Three cast-resin current transformers, about 20 kg each, hang side by side under this beam in a 12 kV panel, 210 mm apart with the middle one on the centre line, and each can be unbolted from below and drawn out to the rear. The beam spans 796 mm between two side sheets; from its underside as datum, each transformer's 270 mm long foot has four 9 mm holes on 176 mm across and 210 mm along, and the busbar compartment's floor above has flanges that come down to 33 mm. The conductors run under the beam and never through it, a short circuit can push a transformer sideways with 1190 N as much as 220 mm below it, secondary wires need tying along the rear and right, and 600 beams are needed a year in condensing indoor air.

The load hangs in the middle of a wide span with little height above it, so I use a shallow tray. It is 3 mm coated steel, punched and folded, 280 mm deep from front to rear, which leaves 5 mm beyond the transformers' feet at each end. Ordinary steel will do, since no phase passes through it.

Its four flanges stand up 30 mm, 3 mm under those above. Front and rear flanges stiffen the span: three weights of 196 N give 76 N m at mid-span, or about 50 MPa at the flanges' edges. How the beam takes the sideways push of a short circuit is to be tested. The end flanges have three rivet holes each for the side sheets.

Twelve M8 threads have collars drawn upward. The underside stays flat, so a transformer slides along it, and its screws go in from below without nuts.

Slots for cable ties are punched in the rear flange and at the right end.

The model, in CadQuery:

```python
"""Transformer beam."""

import cadquery as cq

BOTH = (-1, 1)
RIVET_HOLE = 4.9
COLLAR_H = 1.5  # drawn round a tapped hole in sheet
WIDTH = 800
T, T3 = 2, 3  # sheet; loaded plates
HALF = WIDTH / 2
INNER = HALF - T
LIP, LIP_LINE = 32, 19  # flanges of partitions, and their rivet line
PHASE_PITCH = 210
PHASES = (-PHASE_PITCH, 0, PHASE_PITCH)
CT_L = 270
CT_BOLTS = (176, 210)
TIE_SLOT, TIE_BAR = (8, 4), 8  # slots for a cable tie, and the bar that it goes round

LENGTH = CT_L + 10
DEPTH = LIP - 2
BEND = 2 * T3  # outside radius; the inside radius is one thickness


def channel(width, length):
    """A bent sheet with a flange on each side, open at its ends along y."""
    outer = (
        cq.Workplane("XY")
        .box(width, length, DEPTH, centered=(True, True, False))
        .edges("|Y and <Z")
        .fillet(BEND)
    )
    inner = (
        cq.Workplane("XY", origin=(0, 0, T3))
        .box(width - 2 * T3, length, DEPTH, centered=(True, True, False))
        .edges("|Y and <Z")
        .fillet(T3)
    )
    return outer.cut(inner)


CT_BEAM_RIVETS = [(LENGTH / 2 + y, LIP_LINE) for y in (-100, 0, 100)]
CT_FEET = [
    (x + i * CT_BOLTS[0] / 2, LENGTH / 2 + j * CT_BOLTS[1] / 2)
    for x in PHASES
    for i in BOTH
    for j in BOTH
]
SLOT_OFFSET = (TIE_BAR + TIE_SLOT[1]) / 2
# Near an edge one slot is enough
CT_TIES = [(x, DEPTH - TIE_BAR / 2 - SLOT_OFFSET) for x in range(-120, 320, 105)]
CT_SIDE_TIES = [(368 + s * SLOT_OFFSET, y) for y in (220, 130, 40) for s in BOTH]

# A tray with four flanges and open corners
beam = (
    channel(2 * INNER, LENGTH - 2 * BEND)
    .union(channel(LENGTH, 2 * (INNER - BEND)).rotate((0, 0, 0), (0, 0, 1), 90))
    .translate((0, LENGTH / 2, 0))
)

# Rivets through both side flanges
rivets = (
    cq.Workplane("YZ")
    .pushPoints(CT_BEAM_RIVETS)
    .circle(RIVET_HOLE / 2)
    .extrude(HALF, both=True)
)
beam = beam.cut(rivets)

# Tapped holes with collars
collars = cq.Workplane("XY").pushPoints(CT_FEET).circle((8 + T3) / 2).extrude(T3 + COLLAR_H)
holes = cq.Workplane("XY").pushPoints(CT_FEET).circle(8 / 2).extrude(T3 + COLLAR_H)
beam = beam.union(collars).cut(holes)

# Slots for cable ties, in the rear flange and in the sheet
rear_slots = (
    cq.Workplane("XZ", origin=(0, LENGTH, 0))
    .pushPoints(CT_TIES)
    .rect(*TIE_SLOT)
    .extrude(5)
    .edges("|Y")
    .fillet(1)
)
side_slots = (
    cq.Workplane("XY")
    .pushPoints(CT_SIDE_TIES)
    .rect(TIE_SLOT[1], TIE_SLOT[0])
    .extrude(5)
    .edges("|Z")
    .fillet(1)
)

result = beam.cut(rear_slots).cut(side_slots)
```
